Two small wheels trail behind a toy robot on a common 2 mm axle, 15 mm long. Design the wheel; the tyre is a bought O-ring, 20 mm inside by 2.5 mm thick, stretched about 5 %, and the axle stands 13 mm above the floor.

From the middle of the axle, a bearing tube 5 mm across ends at ±2.5 mm. The wheels should leave 0.6 mm of end play in total and finish flush with the axle's ends at ±7.5 mm. A stem of 2.45 mm radius rises from the tube between the wheels, and their rims must not touch it.

The wheels turn with the axle at up to about 730 rpm. Together they may take a 5 N knock, from behind or the side. They are pushed on by hand on a table top. The outer side is on show. We use 200,000 a year.

The stretched O-ring needs a 21 mm groove floor, which with the tyre gives the 13 mm axle height. I mould the wheel in polypropylene. It is 24 mm across and 4 mm wide, and slides in the mould form the round groove.

The hub is 4.7 mm long, 0.7 mm more than the rim. It ends 2.8 mm from the axle's middle, so each side has 0.3 mm of play. The rims stand 1.05 mm clear of the stem when centred, and the nearer one still clears it by 0.75 mm when the wheels have slid to one side.

The inner side is hollowed to a web about 1.4 mm thick with four 1 mm ribs between hub and rim. This keeps the sections thin and the groove supported. The outer side is plain, with a shallow dish and the gate's scar in a dimple.

The bore grips at 1.94 mm over its last 2.4 mm, next to the outer side, and guides at 2.03 mm before that. It is open, so pressing against a table brings the axle flush.

The model, in build123d:

```python
"""Tail wheel. Flat side on z = 0, ribs and hub toward +Z."""

from build123d import *

PUSH_D = 1.94  # grips a rod
GUIDE_D = 2.03  # a hub slides on this part of its bore, which keeps it square
WHEEL_GRIP = 2.4
LEAD_IN = 0.3
DRAFT = 1
DIMPLE_D, DIMPLE_H = 2.2, 0.3  # sinks the scar of a gate
TAIL_D, TAIL_W, TAIL_WEB = 24, 4, 1.6
TAIL_RECESS_D, TAIL_RIB, TAIL_FILLET = 19, 1, 0.45
TAIL_HUB_D, TAIL_HUB_L = 5, 4.7
TAIL_DISH_D = 17
TAIL_DISH = 0.2
TAIL_DIMPLE_R = 5
GROOVE_D = 21
TYRE_CORD = 2.5
LOW, HIGH = ((Align.CENTER, Align.CENTER, end) for end in (Align.MIN, Align.MAX))


def push_bore(grip, mouth, end, lead_in=LEAD_IN):
    """A hub's bore along Z, to be subtracted: a lead-in, a guide, and at the far end a short length that grips."""
    way = 1 if end > mouth else -1
    tight = end - way * grip
    with BuildPart() as tool:
        with BuildSketch(Plane.XZ):
            entry = [(0, mouth), (GUIDE_D / 2 + lead_in, mouth), (GUIDE_D / 2, mouth + way * lead_in), (GUIDE_D / 2, tight - way * LEAD_IN)]
            Polygon(*entry, (PUSH_D / 2, tight), (PUSH_D / 2, end), (0, end), align=None)
        revolve(axis=Axis.Z)
    return tool.part


def dimple(x, z):
    """The hollow round a pin-point gate in a face that looks down, to be subtracted."""
    with BuildPart() as tool:
        with Locations((x, 0, z)):
            Cone(DIMPLE_D / 2, DIMPLE_D / 2 - DIMPLE_H, DIMPLE_H, align=LOW)
    return tool.part


with BuildPart() as wheel:
    Cylinder(TAIL_D / 2, TAIL_W, align=LOW)
    with BuildSketch(Plane.XZ):
        with Locations(((GROOVE_D + TYRE_CORD) / 2, TAIL_W / 2)):
            Circle(TYRE_CORD / 2)
    revolve(axis=Axis.Z, mode=Mode.SUBTRACT)
    with BuildSketch(Plane.XY.offset(TAIL_W)) as pockets:
        Circle(TAIL_RECESS_D / 2)
        Circle(TAIL_HUB_D / 2, mode=Mode.SUBTRACT)
        with PolarLocations(0, 2, angular_range=180):
            Rectangle(TAIL_D, TAIL_RIB, mode=Mode.SUBTRACT)
        fillet(pockets.vertices(), 2 * TAIL_FILLET)
    extrude(amount=TAIL_WEB - TAIL_W, mode=Mode.SUBTRACT)
    fillet(wheel.edges().filter_by_position(Axis.Z, TAIL_WEB - 0.01, TAIL_WEB + 0.01).filter_by(Plane.XY), TAIL_FILLET)
    with BuildSketch(Plane.XY.offset(TAIL_W)):
        Circle(TAIL_HUB_D / 2 - LEAD_IN)
    extrude(amount=TAIL_HUB_L - TAIL_W, taper=DRAFT)
    with BuildSketch():
        Circle(TAIL_DISH_D / 2)
    extrude(amount=TAIL_DISH, taper=45, mode=Mode.SUBTRACT)
    add(dimple(TAIL_DIMPLE_R, TAIL_DISH), mode=Mode.SUBTRACT)
    add(push_bore(WHEEL_GRIP, TAIL_HUB_L, TAIL_DISH), mode=Mode.SUBTRACT)

result = wheel.part
```
